Two thin formed covers enclose a satellite's underside and meet along a straight seam. The job is to close that seam and tie the covers together. One is needed a year.

- The seam runs along y = 0 with a 1 mm gap. Its flat part goes from x = -291 to x = 381 mm, where a waveguide stands.
- Behind the covers are twelve M3 threads, 54.5 mm apart from x = -270 to x = 330. They alternate between y = -6.5 and y = 6.5 mm.
- Light and sun must not enter through the gap.
- The covers have to come off for service.
- The face is exposed to sun and vacuum.

A removable joint that also shades the gap calls for a strip screwed over it. It is laser-cut from 1.5 mm 5052 sheet, 670 mm long and 26 mm wide, and painted.

The width puts 12.5 mm on each cover and leaves 6.5 mm from every screw's centre to the edge. Twelve 3.4 mm holes follow the staggered threads, so each cover is held by six screws and the strip ties one to the other.

It starts at x = -290 and ends at 380, which uses the flat and stops 1 mm before the waveguide. The last 50 mm has no screw and only covers the gap. At the waveguide the strip leaves 1 mm of the gap open. At the other end the covers turn up, and it leaves about 17 mm open, round their 8 mm edge and up to the next strip, on the wall. Light and sun would enter at both ends, so a piece of aluminium tape for vacuum use, 40 mm across the seam, closes each end once the strips and the waveguide are on. At the waveguide it is 25 mm long and turned up the side; at the other end it is 35 mm long and laps both strips. It peels off for service. Corners of 3 mm radius keep it from catching gloves and blankets.

The part in CadQuery (millimetres):

```python
"""Seam strip, in the brief's x and y. The screw heads bear on its face at z = 0, and the covers lie on the face at z = SEAM_T.
Aluminium tape closes the gap beyond both ends."""

import cadquery as cq

CLEARANCE = {2.9: 3.4, 3: 3.4, 4: 4.5, 5: 5.5, 6: 6.6, 8: 9}
SEAM_W, SEAM_T, SEAM_FROM, SEAM_TO, SEAM_SCREWS = 26, 1.5, -290, 380, 6

SEAM_STEP = (SEAM_TO - SEAM_FROM - 70) / (2 * SEAM_SCREWS - 1)
SEAM_POINTS = [(SEAM_FROM + 20 + k * SEAM_STEP, (k % 2 - 0.5) * SEAM_W / 2) for k in range(2 * SEAM_SCREWS)]

strip = (
    cq.Workplane("XY", origin=(SEAM_FROM, 0, 0))
    .box(SEAM_TO - SEAM_FROM, SEAM_W, SEAM_T, centered=(False, True, False))
    .edges("|Z")
    .fillet(3)
    .faces(">Z")
    .workplane(origin=(0, 0, 0))
    .pushPoints(SEAM_POINTS)
    .hole(CLEARANCE[3])
)

result = strip
```
